This part holds the tail rotor of a 1.05 kg model helicopter at its distance and encloses the belt that drives it.

All positions are behind the main shaft. A clamp in the frame grips the part from 46.5 to 101 mm. The tail gearcase grips it from 439 mm, and it must end by 461 mm to clear the tail pulley. Belt idlers lie ahead of 46 mm. A guide for the tail's pushrod sits round it at 258 mm, and two braces meet it at 343 mm. All these grips will be bored to suit, up to 20 mm.

Inside, the belt makes a quarter twist, and its corners sweep a radius of 5.8 mm. A 2 mm screw enters from the left at 449.5 mm to stop the gearcase from turning or sliding.

The tail rotor pushes sideways with 5 N at 475 mm. Belt tension is set by sliding this part in the front clamp. Keep it light, because its mass sits far aft. Make 2,000 a year.

A round tube suits a side load, a belt inside and a clamp in which it must slide. I cut stock 6061-T6 tube to 415 mm, from 46 to 461 mm, and anodise it black.

The belt needs more than 5.8 mm of radius. A 16 mm tube with a 0.5 mm wall has a 7.5 mm bore radius and leaves 1.7 mm for the belt to flutter.

Bending is mild. From the clamp's rear edge to the tail rotor is 374 mm, so 5 N makes 1.87 N m. With a second moment of 732 mm⁴ the stress is 1,870 × 8 / 732 = 20 MPa. The tail would move about 1.7 mm sideways without the braces. A thicker wall would add mass aft for strength that the load does not need; this tube weighs 27 g.

The only machining is one 2.2 mm hole through the left wall, 403.5 mm from the front end, for the gearcase screw.

CAD program (build123d, mm):

```python
"""Boom. Its front end, 46 mm behind the main shaft, lies on z = 0; +Z points to the tail and +X to the left side."""

from math import radians, tan
from build123d import *

CLEAR_D = 2.2
BOOM_D = 16
BOOM_WALL = 0.5
BOOM_FROM = 46
BOOM_TO = 461
TAIL_Y = 475
CASE_LUG_X = -25.5
BOOM_KEY_AT, BOOM_KEY_D = TAIL_Y + CASE_LUG_X - BOOM_FROM, CLEAR_D  # the screw from the left keys the tail gearcase to the boom
X = Vector(1, 0, 0)
Z = Vector(0, 0, 1)
UP = (Align.CENTER, Align.CENTER, Align.MIN)


def place(origin, z=Z, x=None):
    return Location(Plane(Vector(origin), x_dir=x, z_dir=z))


def rod(start, along, d, length, mode=Mode.ADD, draft=0):
    """A round post from start; with draft it narrows toward its end."""
    with Locations(place(start, along)):
        if draft:
            Cone(d / 2, d / 2 - length * tan(radians(draft)), length, align=UP, mode=mode)
        else:
            Cylinder(d / 2, length, align=UP, mode=mode)


def bore(start, along, d, length, draft=0):
    rod(start, along, d, length, Mode.SUBTRACT, draft)


def sleeve(inside, outside, length):
    with BuildPart() as part:
        Cylinder(outside / 2, length, align=UP)
        bore((0, 0, 0), Z, inside, length)
    return part.part


with BuildPart() as boom:
    add(sleeve(BOOM_D - 2 * BOOM_WALL, BOOM_D, BOOM_TO - BOOM_FROM))
    bore((0, 0, BOOM_KEY_AT), X, BOOM_KEY_D, BOOM_D)

result = boom.part
```
